We need the piece that takes heat from the cold face of a thermoelectric module and hands it to two heat sinks. Take the centre of that face as datum, z up.

The module is 40 × 40 mm. Two M3 clamp screws at (0, ±24) press your part onto it with 500 N each, through 9 mm washers. The sinks sit on top. Their flat floors start at x = ±24.5 and are 54 mm deep in y, with M3 threads at (±31.5, ±18) for screws from below. Each sink has a small lip hanging 1.2 mm below its floor, inner face at x = ±38.25; stay inside it.

About 70 W passes through, half to each side, at up to 120 °C. Contact with the module must be flat. Yearly need: 60,000.

Heat has to travel sideways with little loss, and the clamp must not bow the part off the ceramic. Both ask for a thick, plain plate of a good conductor: 6063-T6, 4 mm. Between module and sink, 35 W crosses 4.5 mm of a 4 × 61 mm section, and loses 35 × 0.0045 / (200 × 0.000244) = 3 K.

In bending, each screw gives 500 × (24 - 10) = 7,000 N mm at the middle. Over 75 × 4² / 6 = 200 mm³ that is 35 MPa, far below yield.

The 75 mm width gives each sink 13 mm of overlap and clears the lips by 0.75 mm. The 61 mm depth leaves 2 mm of metal outside the clamp washers. The plate is sawn from flat bar, faced on the module's side and drilled with six 3.4 mm holes, all clear of the module.

CAD program (FreeCAD, mm):

```python
"""Cold plate."""

import FreeCAD as App
import Part
from FreeCAD import Vector

M3_CLEAR = 3.4
BASE_DEPTH = 61
COLD_W, COLD_T = 75, 4
CLAMP_Y = 24
SINK_SCREW_X, SINK_SCREW_Y = 31.5, 18  # screws from below into the sinks

plate = Part.makeBox(
    COLD_W, BASE_DEPTH, COLD_T, Vector(-COLD_W / 2, -BASE_DEPTH / 2, 0)
)

points = [(x, y) for x in (-SINK_SCREW_X, SINK_SCREW_X) for y in (-SINK_SCREW_Y, SINK_SCREW_Y)]
points += [(0, -CLAMP_Y), (0, CLAMP_Y)]
holes = [Part.makeCylinder(M3_CLEAR / 2, COLD_T + 2, Vector(x, y, -1)) for x, y in points]

result = plate.cut(holes)
Part.show(result)
```
